A small servo motor drives a toothed belt in a robot's forearm. It needs a mount that also lets a fitter tension the belt.

Datum: the motor's axis, with y along the belt toward the driven pulley.
- Motor: 40 mm square, pilot 30 mm across and 2.5 mm high, four M3 screws on a 46 mm circle at 45°, put in from the motor's side.
- Mounting floor: aluminium, with M4 threads at (±32, −8) and (±32, 30). The motor hangs through a window 46 mm wide between them.
- The floor lies in a pocket with walls 51 mm either side of the axis. The pocket ends in a half circle of 51 mm radius centred at y = +13.
- Belt: HTD 5M on a 24-tooth pulley; peak motor torque about 1 N m.
- Adjustment: about 2 mm either way along y.
- 400 a year.

Tensioning is the main point, so the motor is fixed to the plate and the plate slides. Four slots for the M4 screws give 2 mm each way along the belt, and washers bridge them. Slots at the motor's own screws would lose the centring of its pilot, which here sits in a 30.3 mm hole.

The load is small: 1 N m on a 19.1 mm pitch radius pulls with about 52 N, plus the belt's tension. The thickness of 5 mm is set by the threads, which give M3 ten turns.

The plate is 80 mm wide and reaches from y = −26 to +40. A square corner at (40, −26) would lie 56 mm from the centre of the pocket's round end and hit its 51 mm wall. So the lower corners are cut back to 50 mm wide, which clears even with the plate slid down.

Laser-cut mild steel, tapped in a jig and zinc-plated, needs no tooling.

CAD program (FreeCAD, mm):

```python
"""J6 plate."""

import math
import FreeCAD as App
import Part
from FreeCAD import Vector

CLEAR = {3: 3.4, 4: 4.5, 5: 5.5, 6: 6.6, 8: 9, 10: 11}
MOTORS = {
    "J6": {"pilot": 30, "circle": 46, "screw": 3},
}
PLATE = 5  # motor plates
J6_PLATE_SCREWS = [(x, y) for x in (-32, 32) for y in (-8, 30)]


def polar(r, angle):
    return r * math.cos(math.radians(angle)), r * math.sin(math.radians(angle))


def circle(d, count, start=None):
    """Points of a bolt circle; without a start they straddle the x axis."""
    return [polar(d / 2, (180 / count if start is None else start) + 360 * k / count) for k in range(count)]


def rounded(points, r, thickness):
    corners = [Vector(x, y, 0) for x, y in points]
    body = Part.Face(Part.makePolygon(corners + corners[:1])).extrude(Vector(0, 0, thickness))
    upright = [e for e in body.Edges if e.BoundBox.ZLength > thickness / 2]
    return body.makeFillet(r, upright)


def both_sides(half):
    return [*half, *((-x, y) for x, y in reversed(half) if x)]


def drilled(d, x, y):
    return Part.makeCylinder(d / 2, PLATE + 2, Vector(x, y, -1))


def slot(length, d, x, y):
    """The slots let the motor slide to tension its belt."""
    r = d / 2
    low, high = y - length / 2, y + length / 2
    a, b = Vector(x + r, low, -1), Vector(x + r, high, -1)
    c, e = Vector(x - r, high, -1), Vector(x - r, low, -1)
    outline = Part.Wire([
        Part.LineSegment(a, b).toShape(),
        Part.Arc(b, Vector(x, high + r, -1), c).toShape(),
        Part.LineSegment(c, e).toShape(),
        Part.Arc(e, Vector(x, low - r, -1), a).toShape(),
    ])
    return Part.Face(outline).extrude(Vector(0, 0, PLATE + 2))


motor = MOTORS["J6"]
thickness = PLATE

piece = rounded(both_sides([(25, -26), (40, -14), (40, 40)]), 5, thickness)
cutters = [drilled(motor["pilot"] + 2 * 0.15, 0, 0)]
cutters += [slot(4, CLEAR[4], x, y) for x, y in J6_PLATE_SCREWS]
# threads
cutters += [drilled(motor["screw"], x, y) for x, y in circle(motor["circle"], 4)]

result = piece.cut(cutters)
Part.show(result)
```
